A servo motor must bolt to a stage housing whose screw pattern differs from its own. Datum: motor axis and the housing's face; distances run toward the motor.
- Housing: 20 mm pilot bore, more than 2 mm deep; M3 threads, 7 mm deep, at y ±12.56, z ±7.25, for M3 x 12 screws with heads 5.5 mm across and 3 mm high.
- Motor: 40.6 mm square, pilot 19.97 x 2 mm. M2.5 x 14 screws pass its 9 mm flange at (−16.51, 16.51) and (16.51, −16.51).
- Shaft: 6.35 mm, 28 mm long. It must enter a coupling, which starts 9.5 mm inside the housing, by 7 to 8 mm.
- Load: 0.42 kg motor, centred 41 mm behind its face; 0.21 N m.
- Carries the motor's earth to the housing. Both are black anodised, but bare where they meet the plate.
- Room: 45 x 45 mm.
- Indoors, dry. 500 a year.

The shaft sets the thickness: 28 less 9.5 less 7.5 mm in the coupling leaves 11 mm.

Both pilots must share one axis, or the coupling runs bent. So the plate has a 20 mm recess, 2.5 deep, for the motor and a 19.97 mm spigot, 2 long, for the housing. A 14 mm bore lets the shaft through.

The M3 screws go in first, from the motor's side. Their heads sink into 6 mm counterbores 4 deep, 1 mm below the face, so the motor seats flat. That leaves 5 mm of each screw in the housing. The motor's screws also have 5 mm, in M2.5 threads 6.5 deep.

The outline is the motor's 40.6 mm square, so nothing stands out. At 500 a year it is milled from 6061-T6 plate, and left bare so that earth passes through both faces.

The part in CadQuery (millimetres):

```python
"""Adapter plate.

x runs along the motor's axis from the motor's face (x = 0) toward the housing, whose face is at x = 11.
"""

import cadquery as cq
from math import cos, radians, sin, sqrt, tan

PITCH = {1.6: 0.35, 2: 0.4, 2.5: 0.45, 3: 0.5}
CLEAR = {1.6: 1.8, 2: 2.2, 2.5: 2.9, 3: 3.4}
DRILL_POINT = tan(radians(31))  # height of a 118 degree point over its radius
LEAD_IN = 0.3
SIDES = (-1, 1)
PILOT_D, PILOT_L, PILOT_PLAY = 20, 2, 0.03  # size 20 guide actuator motor face: 20 H7, four M3 on 29
PLATE_SCREWS = [(a * 14.5 * cos(radians(30)), b * 14.5 * sin(radians(30))) for a in SIDES for b in SIDES]
PLATE_T, PLATE_BORE, CBORE_D, PLATE_CBORE_DEPTH = 11, 14, 6, 4
SHORT_THREAD = 6.5
MOTOR_W, MOTOR_EDGE_R = 40.6, 0.8
BOLT = 46.7 / 2 / sqrt(2)
MOTOR_SCREWS = [(-s * BOLT, s * BOLT) for s in SIDES]


def drilled_depth(d, thread):
    return thread + 2 * PITCH[d]


def tapped(d, thread):
    """Cutter for a blind tapped hole with its tap drill's run-out."""
    r, drill_r = d / 2, (d - PITCH[d]) / 2
    depth = drilled_depth(d, thread)
    return (
        cq.Workplane("XY")
        .polyline([
            (0, 0), (0, r), (thread, r), (thread, drill_r),
            (depth, drill_r), (depth + drill_r * DRILL_POINT, 0),
        ])
        .close()
        .revolve(360, (0, 0, 0), (1, 0, 0))
    )


motor_face = cq.Workplane("YZ")

plate = (
    motor_face.box(MOTOR_W, MOTOR_W, PLATE_T, centered=(True, True, False))
    .edges("|X")
    .fillet(MOTOR_EDGE_R)
)

# Pilot with a lead-in
spigot = (
    cq.Workplane("YZ")
    .workplane(offset=PLATE_T)
    .circle((PILOT_D - PILOT_PLAY) / 2)
    .extrude(PILOT_L)
    .faces(">X")
    .edges()
    .chamfer(LEAD_IN)
)
plate = plate.union(spigot)

# Recess for the motor's pilot, and the bore
plate = (
    plate.copyWorkplane(motor_face)
    .circle(PILOT_D / 2)
    .cutBlind(PILOT_L + 0.5)
    .faces("<X")
    .edges(cq.selectors.RadiusNthSelector(-1))
    .chamfer(LEAD_IN)
    .copyWorkplane(motor_face)
    .circle(PLATE_BORE / 2)
    .cutBlind(PLATE_T + PILOT_L)
)

# Counterbored plate screws
plate = (
    plate.copyWorkplane(motor_face)
    .pushPoints(PLATE_SCREWS)
    .circle(CLEAR[3] / 2)
    .cutBlind(PLATE_T)
    .copyWorkplane(motor_face)
    .pushPoints(PLATE_SCREWS)
    .circle(CBORE_D / 2)
    .cutBlind(PLATE_CBORE_DEPTH)
)

for y, z in MOTOR_SCREWS:
    plate = plate.cut(tapped(2.5, SHORT_THREAD).translate((0, y, z)))

result = plate
```
